Design the wheel-side cover of a small car's gearbox. Measure from the output axis, with x toward the motor, and in depth from the joint with the other shell.

- It carries the output shaft: journal 5.4 mm, thrust face at depth 7.25.
- A fixed 2 mm pin at x 11.25 ends at depth 7 and needs support.
- On that pin turns a 14.8 mm crown gear, which must stop at depth 4.1. Its mesh pushes it this way with 1.2 N.
- Motor can: 20.1 mm, 15.1 over flats, axis in the joint plane, front at x 26.4, boss 6.1 mm. An elastic strap, windows 5.5 mm wide, pulls with 5.5 N at x 31.5.
- Pegs on the other shell, 1.5 mm across and 2 long: x −8.2, y ±8.5 and x 24, y ±9.3.
- Two 1.7 mm tapping screws enter 5.5 mm at x 23, y ±5.2.
- M3 bolts pass at x 20.5, y ±8.75, clamping a bracket at depth 8.7.
- A deck lies at y 11.5.

Greased gears, indoor use, 40,000 a year.

The crown gear's height sets how deep its teeth mesh, so its stop belongs in this moulding. A 4.2 mm boss rises 3.3 mm from the floor to depth 4.1. The gear runs on its end face, and the same boss holds the last 2.9 mm of the pin. Its hole is 2.05 mm with a wide lead-in, because the pin must find it blind as the box closes.

I mould the shell in ABS, which takes tapping screws well. Their 1.2 mm pilot holes widen slightly toward the joint with the draft. The peg sockets do the same, and are about 1.7 mm at the mouth.

The tray's walls are 1.3 mm. A ring outside the 5.55 mm shaft hole makes the bearing 1.6 mm long. Behind the bulkhead, half a cradle grips 11 mm of the motor can. A hook with a ramp toward the motor lets the strap slide on and then holds its edge.

CAD program (CadQuery, mm):

```python
"""Outer gearbox shell."""

import math
import cadquery as cq

DRAFT, CORE_DRAFT = 1, 0.6  # degrees, on moulded walls and on bosses and core pins
LEAD_IN = 0.3
BOX_W, BOX_FRONT, BOX_REAR, BOX_R, WALL = 23, -11.2, 25.8, 5, 1.3
OUTER_DEPTH = 8.7
BOX_EDGE = 0.4
NECK_D, NECK_END, BULKHEAD_X, MOTOR_X = 22.6, 37.5, 24.9, 26.4
MOUNT_X, MOUNT_PITCH, MOUNT_D, BOSS_D = 20.5, 17.5, 3.1, 5
SHELL_SCREW_AT = (23, 5.2)
SHELL_SCREW_PILOT = 1.2
FRONT_PEG = (-8.2, 8.5)
REAR_PEG = (24, 9.3)
PEG_D = 1.5
POST_D = 3.6
PEG_PLAY = 0.2
HOOK_X, HOOK_L, HOOK_W, HOOK_H, HOOK_LAND = 31.5, 4, 4, 1.7, 1.2
PIN_BOSS_D = 4.2
SHAFT_RING_D = 7.4
SHAFT_RING_H = 0.3
PIN_D = 2
PIN_PLAY = 0.05
SHAFT_D = 5.4
SHAFT_PLAY = 0.15
GEAR_MODULE, PINION_TEETH, WHEEL_TEETH = 0.75, 10, 20
PIN_X = GEAR_MODULE * (PINION_TEETH + WHEEL_TEETH) / 2
CROWN_FOOT = -4.1
CAN_D = 20.1
CAN_FLATS = 15.1
CAN_L = 20
CAN_R = 1.2
CAN_BOSS = (6.1, 1.6)
CRADLE_PLAY = 0.15


def tan(degrees):
    return math.tan(math.radians(degrees))


def both_sides(*points):
    """The points, and their mirror images across y = 0."""
    return [(x, side * y) for x, y in points for side in (1, -1)]


def cored_holes(d, depth, *points):
    """Holes from a shell's joint face, drafted down to d at that depth."""
    return (
        cq.Workplane("XY")
        .pushPoints(both_sides(*points))
        .circle(d / 2 + depth * tan(CORE_DRAFT))
        .extrude(-depth, taper=CORE_DRAFT)
    )


def tray(front, rear, width, radius, depth):
    """A drafted block below the joint face, with its front corners rounded."""
    plan = cq.Sketch().rect(rear - front, width).vertices("<X").fillet(radius)
    return (
        cq.Workplane("XY", origin=((front + rear) / 2, 0, 0))
        .placeSketch(plan)
        .extrude(-depth, taper=DRAFT)
    )


def shell(depth):
    """What both shells share: tray, motor neck, strap hook, posts and bosses. The joint face is z = 0, the outside lies below."""
    height, (screw_x, screw_y) = depth - WALL / 2, SHELL_SCREW_AT
    mount = (MOUNT_X, MOUNT_PITCH / 2)

    # for a 130 motor, which seats on the bulkhead
    flat, seat_z = (CAN_FLATS + CRADLE_PLAY) / 2, CAN_R - CAN_FLATS / 2
    cradle = (
        cq.Workplane("YZ", origin=(BULKHEAD_X, 0, 0))
        .circle((CAN_D + CRADLE_PLAY) / 2)
        .extrude(CAN_L)
        .intersect(
            cq.Workplane("XZ")
            .polyline([
                (MOTOR_X - (flat - seat_z) * tan(CORE_DRAFT), flat),
                (MOTOR_X + (flat + seat_z) * tan(CORE_DRAFT), -flat),
                (BULKHEAD_X + CAN_L, -flat),
                (BULKHEAD_X + CAN_L, flat),
            ])
            .close()
            .extrude(BOX_W, both=True)
        )
    )

    half = tray(BOX_FRONT, BOX_REAR, BOX_W, BOX_R, depth).faces("<Z").edges("not >X").fillet(BOX_EDGE)

    neck = (
        cq.Workplane("YZ", origin=(BULKHEAD_X, 0, 0))
        .circle(NECK_D / 2)
        .extrude(NECK_END - BULKHEAD_X)
        .intersect(
            cq.Workplane("XZ")  # draft on the neck's end
            .polyline([
                (BULKHEAD_X, 0),
                (NECK_END, 0),
                (NECK_END - depth * tan(DRAFT), -depth),
                (BULKHEAD_X, -depth),
            ])
            .close()
            .extrude(BOX_W, both=True)
        )
    )

    # strap hook, with its lead-in toward the motor
    hook = (
        cq.Workplane("XZ", origin=(HOOK_X, 0, -OUTER_DEPTH))
        .polyline([(0, 0), (0, -HOOK_H), (HOOK_LAND, -HOOK_H), (HOOK_L, 0)])
        .close()
        .extrude(HOOK_W / 2, both=True)
    )

    gear_room = tray(BOX_FRONT + WALL, BULKHEAD_X, BOX_W - 2 * WALL, BOX_R - WALL, depth - WALL)
    half = half.union(neck).union(hook).cut(gear_room)

    # posts for the pegs, bosses for the screws
    for at, d in ((FRONT_PEG, POST_D), (mount, BOSS_D), (SHELL_SCREW_AT, BOSS_D)):
        half = half.union(
            cq.Workplane("XY", origin=(0, 0, -height))
            .pushPoints(both_sides(at))
            .circle(d / 2 + height * tan(CORE_DRAFT))
            .extrude(height, taper=CORE_DRAFT)
        )

    # the bosses are tied into the rear corners
    ties = (
        cq.Workplane("XY", origin=(0, 0, -height))
        .pushPoints(both_sides(((screw_x + BOX_REAR) / 2 - 0.9, (screw_y + BOX_W / 2) / 2 - 0.3)))
        .rect(BOX_REAR - screw_x + 1, BOX_W / 2 - screw_y - 0.6)
        .extrude(height, taper=CORE_DRAFT)
    )
    can_boss = (
        cq.Workplane("YZ", origin=(BULKHEAD_X - 1, 0, 0))
        .circle(CAN_BOSS[0] / 2 + 0.02)
        .extrude(CAN_L)
    )

    # ring round the shaft's bearing
    ring = (
        cq.Workplane("XY", origin=(0, 0, -depth))
        .circle(SHAFT_RING_D / 2)
        .extrude(-SHAFT_RING_H, taper=30)
    )

    return (
        half.union(ties)
        .cut(cradle)
        .cut(can_boss)
        .cut(cored_holes(MOUNT_D, depth, mount))
        .union(ring)
        .copyWorkplane(cq.Workplane("XY"))
        .hole(SHAFT_D + SHAFT_PLAY)
        .edges(cq.selectors.NearestToPointSelector((0, 0, WALL - depth)))
        .chamfer(LEAD_IN / 2)
    )


boss_h = OUTER_DEPTH - WALL + CROWN_FOOT

# the boss that takes the gear pin's tip and the crown's thrust
pin_boss = (
    cq.Workplane("XY", origin=(PIN_X, 0, WALL - OUTER_DEPTH))
    .circle(PIN_BOSS_D / 2)
    .extrude(boss_h, taper=DRAFT)
)

result = (
    shell(OUTER_DEPTH)
    .union(pin_boss)
    .copyWorkplane(cq.Workplane("XY", origin=(PIN_X, 0, CROWN_FOOT)))
    .cskHole(PIN_D + PIN_PLAY, PIN_D + 2 * LEAD_IN, 60, depth=boss_h)
    .cut(cored_holes(PEG_D + PEG_PLAY / 4, OUTER_DEPTH - WALL, FRONT_PEG, REAR_PEG))
    .cut(cored_holes(SHELL_SCREW_PILOT, OUTER_DEPTH, SHELL_SCREW_AT))
)
```
